One side of a regulator's sheet-metal case is open for assembly and needs a closing panel, 1,500 a year. Datum: the mounting plane under the regulator, at mid-length; z up, y along.

- The case's edges and the body below form one flat face, 13.45 mm from the centre plane. Nothing, paint included, may stand more than 14.3 mm from it, because the next unit is close.
- Case length 46.6 mm, top at z 126. Up to z 30 the panel lies between blocks 47 mm apart.
- M2.5 threads wait at y ±14, z 13; y ±17.8, z 54 and 88; y ±17, z 120.5.
- The case's top is free at this side and takes side pushes from a cable; the panel must tie its corners.
- It comes off for service at the maker's.

Only 0.85 mm is available outside the mounting face, so the lid is flat 0.8 mm DC01 with 25 µm of paint. Folded edges would gain nothing, since the case already has its own.

It is 46.6 mm long, 0.2 mm clear of the block at each end, and runs from z 4 to 125.5, just under the top. All eight threads are used: two tie it to the body, four to the case's ends, and the upper two hold the free corners of the top.

Screw heads must lie flush in this thin sheet. I use small-head M2.5 screws, 3.8 mm across: over a 2.8 mm hole the 90 degree countersink is 0.5 mm deep and leaves 0.3 mm of straight edge.

Outline, holes and countersinks are all made on the turret punch, with standard tools.

The part in build123d (millimetres):

```python
"""Lid. Drawn flat: its x is the brief's z, the height over the mounting plane; its own z runs outward from the inner face."""

from build123d import *

LENGTH = 105
BLOCK_L = 29
BODY_L = LENGTH - 2 * BLOCK_L
GAS_Z = 13
SHEET = 0.8
COVER_L = BODY_L - 0.4
SKIRT_Z = 4
LID_TOP = 125.5
SINK_D = 3.8
SINK_HOLE = 2.8
SKIRT_SCREWS = [(y, GAS_Z) for y in (-14, 14)]
TAB_SCREWS = [(y, z) for y in (-17.8, 17.8) for z in (54, 88)]
TOP_SCREWS = [(y, 120.5) for y in (-17, 17)]
LID_SCREWS = SKIRT_SCREWS + TAB_SCREWS + TOP_SCREWS
STANDING = (Align.CENTER, Align.CENTER, Align.MIN)

with BuildPart() as lid:
    with Locations(((LID_TOP + SKIRT_Z) / 2, 0)):
        Box(LID_TOP - SKIRT_Z, COVER_L, SHEET, align=STANDING)
    with Locations(*[(z, y, SHEET) for y, z in LID_SCREWS]):
        CounterSinkHole(SINK_HOLE / 2, SINK_D / 2, counter_sink_angle=90)

result = lid.part
```
